Please design the sheet for a two-pole universal motor's rotor core, 55 mm long, in a stator bored 32.8 mm. Keep at least 0.35 mm of air gap.

- Inside it runs an 11 mm shaft, with moulded insulation at least 1.2 mm thick between the two. That moulding must take 1.5 N m from the core without slipping.
- The winding has 12 slots. Each takes 76 enamelled wires of 0.28 mm, laid in by a flyer, a 0.25 mm liner, and a 0.5 mm wedge that closes the mouth against 420 N at 36,000 rpm.
- The core carries 0.71 mWb at its peak, and its field goes through 500 cycles a second at idle. Keep the yoke near 1.6 T.

We need sheets for 200,000 cores a year. Some are trimmed at the rim later, for balance.

A field of 500 cycles a second calls for thin, insulated sheet: M400-50A electrical steel, 0.5 mm, with a phosphate film. A core takes 110 sheets, so at 22 million a year it is stamped in a progressive die.

The rim is 32 mm, for a gap of 0.4. The bore is 13.5 mm, which leaves 1.25 for insulation. Slots start 10.8 mm from the axis, so the yoke is 4.05 deep and carries 0.71 mWb / (2 x 4.05 x 55 mm²) = 1.6 T.

Teeth are parallel, 2.4 mm wide, so the slots widen outward and use the room between them. The mouth is 1.6 mm, wide enough for the wire and narrow enough for the wedge to bear on lips 0.9 mm thick.

Twelve half-round notches, 1 mm across, key the moulding. Each lies under a tooth, where the iron is deepest, so the yoke keeps its 4.05 mm behind the middle of a slot. From a notch to the nearest corner of a slot it is 3.8 mm, and that short neck carries 0.71 mWb / (2 x 3.8 x 55 mm²) = 1.7 T, still near the 1.6 you ask for. Corners inside the rim have radii of 0.25 mm, and 0.6 at the slot's floor.

The model, in CadQuery:

```python
"""Lamination."""

from math import asin, cos, degrees, radians, sin, tan
import cadquery as cq

SLOTS = 12
SHEET_T = 0.5
CORE_D = 32
SLOT_PITCH = 360 / SLOTS
SLOT_MOUTH, SLOT_TOP = 1.6, 15.1
SLOT_FLOOR, SLOT_CORNER, TOOTH_W, CORNER = 10.8, 0.6, 2.4, 0.25  # the yoke carries 1.6 T at idle speed
CORE_BORE, NOTCH_D = 13.5, 1  # a half-round notch under each tooth hands the torque to the sleeve
WEDGE_T = 0.5
WEDGE_R = SLOT_TOP - WEDGE_T


def polar(r, angle):
    return r * cos(radians(angle)), r * sin(radians(angle))


def slot_angle(r):
    """From the middle of a slot to its wall."""
    return SLOT_PITCH / 2 - degrees(asin(TOOTH_W / 2 / r))


def lamination_slot():
    """The slot with its mouth, which runs out past the rim."""
    lean, a = radians(SLOT_PITCH / 2), slot_angle(SLOT_TOP)
    floor_y = SLOT_FLOOR * tan(lean) - TOOTH_W / 2 / cos(lean)
    mouth = degrees(asin(SLOT_MOUTH / 2 / SLOT_TOP))
    middle = (mouth + a) / 2
    mouth_end = CORE_D - WEDGE_R
    return (
        cq.Workplane("XY")
        .moveTo(SLOT_FLOOR, -floor_y)
        .lineTo(*polar(SLOT_TOP, -a))
        .threePointArc(polar(SLOT_TOP, -middle), polar(SLOT_TOP, -mouth))
        .lineTo(mouth_end, -SLOT_MOUTH / 2)
        .lineTo(mouth_end, SLOT_MOUTH / 2)
        .lineTo(*polar(SLOT_TOP, mouth))
        .threePointArc(polar(SLOT_TOP, middle), polar(SLOT_TOP, a))
        .lineTo(SLOT_FLOOR, floor_y)
        .close()
        .extrude(SHEET_T)
        .edges("|Z")
        .edges("<X")
        .fillet(SLOT_CORNER)
        .edges("|Z")
        .filter(lambda e: WEDGE_R < e.Center().x < SLOT_TOP)
        .fillet(CORNER)
    )


def core_bore():
    r = CORE_BORE / 2
    half = degrees(2 * asin(NOTCH_D / 2 / CORE_BORE))  # from the middle of a notch to its edge
    bore = cq.Workplane("XY").moveTo(*polar(r, SLOT_PITCH / 2 - half))
    for i in range(SLOTS):
        notch = (i + 0.5) * SLOT_PITCH
        bore = bore.threePointArc(
            polar(r + NOTCH_D / 2, notch), polar(r, notch + half)
        ).threePointArc(
            polar(r, notch + SLOT_PITCH / 2), polar(r, notch + SLOT_PITCH - half)
        )
    return bore.close().extrude(SHEET_T).edges("|Z").fillet(CORNER)


def make_lamination():
    slot, bore = lamination_slot(), core_bore()
    sheet = cq.Workplane("XY").circle(CORE_D / 2).extrude(SHEET_T).cut(bore)
    for i in range(SLOTS):
        sheet = sheet.cut(slot.rotate((0, 0, 0), (0, 0, 1), i * SLOT_PITCH))
    return sheet


result = make_lamination()
```
